- Yearly need: 5,000 fans for the rear of a router spindle motor. The fan drives cooling air along the motor and also clamps the rear bearings' inner rings.
- Datum: the bearings' rear face; distances in mm behind it.
- Shaft: 15.002 journal to 4, then left-hand M14×1 from 6 to 14.
- Bearing inner ring at 0: 15 to 20 in diameter.
- Fixed bearing cover: bore 20.6, from 2 to 5.5. Its screw heads, centred 19.5 from the axis, reach 7.15.
- A fixed plate at 19.5 feeds air through a 32 mm eye. A lead tube stands 23.3 from the axis.
- Air: about 14 l/s at 0.8 kPa, thrown outward; an estimate to be tested.
- Speed 24,000 rpm, clockwise seen from behind.
- The fan is tightened from behind, and the rotor's last balance correction at the rear end is made on it with small added weights.
- Room air at up to 35 °C, with wood dust and chips.

One part moves the air and locks the bearings, so it needs blades and an accurate hub. Die-cast A380 gives the blades their shape with 1.5° of draft; hub, bore and the plate's front face are then machined.

- **Blades.** Nine straight radial blades, 2 mm thick and 8 mm high, draw straight from the die. Their tips run at 53 m/s, an ideal 1.2 × 53² = 3.4 kPa, which leaves room for losses above 0.8 kPa. The fixed plate shrouds them at 1 mm.
- **Strength.** Each blade pulls outward with about 33 N, so its root sees 33 × 4 / 22 = 6 MPa.
- **Diameter, 44 mm.** This clears the lead tube by at least 1.3 mm.
- **Hub.** At 20 mm it presses only on the inner ring and runs 0.3 mm a side inside the cover. Its 8 mm length keeps the plate 0.85 mm off the screw heads. A 15.012 mm pilot centres it.
- **Thread.** Left-hand, it tightens at each start; locking compound holds it on ramp-down.
- **Holes.** Nine holes, tapped M3 through the 2.5 mm plate, take the pin spanner and balancing screws; locking compound holds the screws. The program draws these threads plain, at 3 mm.

CAD program (CadQuery, mm):

```python
"""Fan. Radial blades on a back plate. Its hub is centred on the rear journal and clamps the inner rings. Drawn as machined; the casting has stock on hub and plate.
z = 0 is the plate's front face, 8 mm behind the bearings' rear face, and +z points toward the bearings."""

from math import cos, radians, sin, tan
import cadquery as cq

JOURNAL_FIT = 0.002
SLIDE_PLAY = 0.01
MOUTH_FRONT = 8
CARRIER_L = 149
REAR_BORE, REAR_INNER, REAR_W = 15, 20, 9  # B7002
REAR_SET = 2 * REAR_W
REAR_JOURNAL = REAR_BORE + JOURNAL_FIT
FLANGE_T = 9
SPIGOT_L = 8.5
STACK_L = 82
CUFF = 3
HEAD_L = 17
HEAD_GAP = 3
STACK_DEPTH = SPIGOT_L + HEAD_GAP + HEAD_L + CUFF  # from the front face of the sleeve that carries the stator to the stator core
CAP_T = 2
FAN_D = 44
FAN_T = 2.5
FAN_GAP = 2.5
FAN_BOSS_L = 6
FAN_PILOT_L = 5
FAN_THREAD = 14
BLADES, BLADE_T, BLADE_H, BLADE_R, FAN_TRIM_R = 9, 2, 8, 13, 15
DRAFT = 1.5
ROOT_R = 0.6
CARRIER_AT = -MOUTH_FRONT
STACK_AT = CARRIER_AT - STACK_DEPTH - STACK_L
HEAD_AT = STACK_AT - CUFF - HEAD_L
REAR_SET_AT = HEAD_AT - HEAD_GAP
REAR_AT = CARRIER_AT - CARRIER_L
REAR_FACE_AT = REAR_AT - FLANGE_T
FAN_AT = REAR_FACE_AT - CAP_T - FAN_GAP
FAN_HUB_L = REAR_SET_AT - REAR_SET - FAN_AT


def polar(r, angle):
    return r * cos(radians(angle)), r * sin(radians(angle))


def rise(length, angle):
    """What a diameter grows by over a length, at this angle a side."""
    return 2 * length * tan(radians(angle))


FAN_TRIM_HOLES = [polar(FAN_TRIM_R, (i + 0.5) * 360 / BLADES) for i in range(BLADES)]

# hub, back plate and boss
fan = (
    cq.Workplane("XZ")
    .polyline([
        (0, FAN_HUB_L),
        (REAR_INNER / 2, FAN_HUB_L),
        (REAR_INNER / 2, 0),
        (FAN_D / 2, 0),
        ((FAN_D - rise(FAN_T, DRAFT)) / 2, -FAN_T),
        (REAR_INNER / 2, -FAN_T),
        ((REAR_INNER - rise(FAN_BOSS_L - FAN_T, DRAFT)) / 2, -FAN_BOSS_L),
        (0, -FAN_BOSS_L),
    ])
    .close()
    .revolve(360, (0, 0), (0, 1))
)

# blades, drafted from root to tip
blade_l = FAN_D / 2 - BLADE_R - 0.8
slim = rise(BLADE_H, DRAFT)
root = cq.Sketch().rect(blade_l, BLADE_T).vertices().fillet(BLADE_T / 3).reset()
tip = cq.Sketch().rect(blade_l - slim, BLADE_T - slim).vertices().fillet(BLADE_T / 3 - slim / 2).reset()
blade = (
    cq.Workplane("XY", origin=(BLADE_R + blade_l / 2, 0, -FAN_T))
    .placeSketch(root, tip.moved(cq.Location(cq.Vector(0, 0, -BLADE_H))))
    .loft()
)
for i in range(BLADES):
    fan = fan.union(blade.rotate((0, 0, 0), (0, 0, 1), i * 360 / BLADES))

# roots of the blades and the boss
fan = (
    fan.edges()
    .filter(lambda e: abs(e.Center().z + FAN_T) < 1e-4 and e.Length() < 2 * FAN_D)
    .fillet(ROOT_R)
)

result = (
    fan.faces(">Z")
    .workplane(origin=(0, 0, 0))
    .cboreHole(FAN_THREAD, REAR_JOURNAL + SLIDE_PLAY, FAN_PILOT_L)
    .pushPoints(FAN_TRIM_HOLES)  # for the pin spanner and balancing screws
    .hole(3)
)
```
